Each finger of a prosthetic hand plugs into a bar across the palm, so that it can be exchanged with one screw. This part is the finger's fixed root, with the knuckle in it. The datum is the knuckle axis; up is the gripping side.

The fingers stand 17 mm apart. The bar's front face is 16 mm behind the axis. Below 1.5 mm up it has a slot 8.06 mm wide, which ends 24.3 mm behind the axis, and an M3 screw comes down through the bar at 21 mm.

A 3 mm hardened pin is the axis. On it swings a gear housing, 11.8 mm wide, through 90°; when the finger is straight, its heel stops against a face 3.4 mm up, and when the finger is closed, its front meets that face about 5 mm ahead of the axis. A wheel 4.5 mm wide must not turn: its lip, from 5.7 to 4.2 mm behind the axis, bears up against that same face, and the wheel rises in front of it. A 0.7 mm cord runs on each side of the wheel, 3 mm from the wheel's middle and 4.75 mm from the axis.

At worst the finger pulls with 221 N and turns the wheel with 3.5 N m. 400 a year.

A carried load passes through thin walls here, so the base is milled from aluminium 7075-T6. It is 15 mm wide, which leaves 2 mm to the next finger. Clearing the gear housing takes a 12 mm gap, so each cheek is only 1.5 mm thick, and the rounded top edge thins it to 0.95 mm where it meets the roof. The roof joins the cheeks, and the pressed pin closes the fork.

The roof's underside, 3.4 mm up, stops the housing at both ends of its swing, and the wheel's lip bears on it. A slot 4.56 mm wide lets the rest of the wheel through and holds it upright. At 3.5 N m the lip presses about 5 mm behind the axis with 700 N, on 1.5 × 4.5 mm: 104 MPa.

Toward the palm an 8 mm tongue fits the bar's slot and takes sideways loads. It is 5.5 mm thick and tapped M3, so one screw from above pulls it home. A 7 mm notch in the nose lets the cords pass when the finger is closed.

The part in CadQuery (millimetres):

```python
"""Digit base."""

import cadquery as cq

PRESS = 0.02
KNUCKLE_ROD = 3
BASE_W, BASE_TOP, BASE_BOTTOM, BASE_ROUND, BASE_NOSE, BASE_SEAM = 15, 6, -4, 4.5, 5.4, -16
BASE_GAP, BASE_ROOF, BASE_CORNER, KEY_X, FACET_X, FACET_END, CORD_NOTCH_W = 12, 3.4, 3, -4.2, -5.5, 4.4, 7
MOUNT_SCREW_X = -21
TONGUE_W = 8
TONGUE_TOP = 1.5
TONGUE_X = -24.2
WHEEL_W = 4.5
TENDON_DRUM_R = 4.4


def block(x0, x1, width, z0, z1):
    """A box over spans of x and z, centred on y."""
    return cq.Workplane("XY", origin=(x0, 0, z0)).box(x1 - x0, width, z1 - z0, centered=(False, True, False))


def knuckle_fork(body, length):
    """Hollows a base for the gear housing and slots it for the wheel."""
    housing = block(-length, 10, BASE_GAP, -10, BASE_ROOF).edges("|Z and <X").fillet(2.1)
    return body.cut(housing).cut(block(KEY_X, 10, WHEEL_W + 0.06, 0, 15))


section = block(BASE_SEAM, BASE_NOSE, BASE_W, BASE_BOTTOM, BASE_TOP).edges("|X and >Z").fillet(BASE_ROUND)
profile = (
    cq.Workplane("XZ")
    .polyline([
        (BASE_SEAM, BASE_BOTTOM),
        (BASE_NOSE, BASE_BOTTOM),
        (BASE_NOSE, FACET_END),
        (FACET_X, BASE_TOP),
        (BASE_SEAM, BASE_TOP),
    ])
    .close()
    .extrude(BASE_W / 2, both=True)
    .edges("|Y").edges(">X").edges("<Z").fillet(4)
    .edges("|Y").edges(">X").edges(">Z").fillet(1)
)
plan = block(BASE_SEAM, BASE_NOSE, BASE_W, BASE_BOTTOM, BASE_TOP).edges("|Z and >X").fillet(BASE_CORNER)
tongue = block(TONGUE_X, BASE_SEAM, TONGUE_W, BASE_BOTTOM, TONGUE_TOP).edges("|Z and <X").fillet(2.6)

base = section.intersect(profile).intersect(plan).union(tongue)
base = knuckle_fork(base, 13)
base = base.cut(block(TENDON_DRUM_R - 0.3, 10, CORD_NOTCH_W, 0, BASE_TOP))  # lets the closed finger's cord pass

# knuckle rod, countersunk on one side
base = base.copyWorkplane(cq.Workplane("XZ", origin=(0, -BASE_W / 2, 0))).cskHole(
    KNUCKLE_ROD - PRESS, KNUCKLE_ROD + 0.9, 90
)
# mounting screw
base = base.copyWorkplane(cq.Workplane("XY", origin=(MOUNT_SCREW_X, 0, TONGUE_TOP))).hole(3)

result = base
```
